- Closes the moving end of a metal bellows round the rod that passes through it, so that the rod can move into vacuum without a sliding seal.
- Used in three places on an electron microscope's column: two aperture drives and a gun valve. That makes 300 a year.
- Datum: the bellows' end, on the rod's axis.
- Bellows: thin 316L stainless, 22 mm outside, 12 mm inside.
- Rod: 9.94 mm across; 304L stainless in the aperture drives, phosphor bronze in the valve.
- Room: a 23 mm bore all round. In the aperture drives the rod also swings up to 0.4 mm sideways, and at full stroke a wall stands 3 mm beyond the datum.
- Strokes are 6 mm and 25 mm.
- Air presses on it with at most 0.1 N/mm² × π/4 × (22² − 10²) = 30 N. Both joints must be leak-tight.

A plain ring does this, and one size serves all three places. It is turned from 304L bar, which welds to the thin bellows and to the stainless rods, and can be brazed to the bronze one.

- **Outside, 22 mm:** equal to the bellows, so the two edges meet for the weld. It leaves 0.5 mm to the surrounding bore, just more than the rod's 0.4 mm swing.
- **Bore, 10 mm:** reamed, with 0.03 mm a side on the rod. The ring slides on, and the gap is narrow enough to weld or braze shut.
- **Thickness, 2 mm:** it leaves 1 mm to the wall at full stroke. The 30 N acts about 3.4 mm outside the rod, which bends the ring at its bore with 30 × 3.4/(π × 10) = 3.2 N·mm per mm, or 6 × 3.2/2² = 5 MPa. The ring is thus stiff beside the bellows.

The model, in build123d:

```python
"""Bellows collar."""

from build123d import *

HERE = Location()
ADD = Mode.ADD
CUT = Mode.SUBTRACT


def several(one):
    return list(one) if isinstance(one, (list, tuple)) else [one]


VALVE_BELLOWS = (22, 12, 48)
BELLOWS_COLLAR_T = 2
STEM_D = 10


def rod(d, z0, z1, at=HERE, mode=ADD):
    with Locations(*[p * Pos(0, 0, (z0 + z1) / 2) for p in several(at)]):
        Cylinder(d / 2, abs(z1 - z0), mode=mode)


def bore(d, z0, z1, at=HERE):
    rod(d, z0, z1, at, CUT)


d = VALVE_BELLOWS[0]
inside = STEM_D
length = BELLOWS_COLLAR_T

with BuildPart() as piece:
    rod(d, 0, length)
    bore(inside, 0, length)

result = piece.part
```
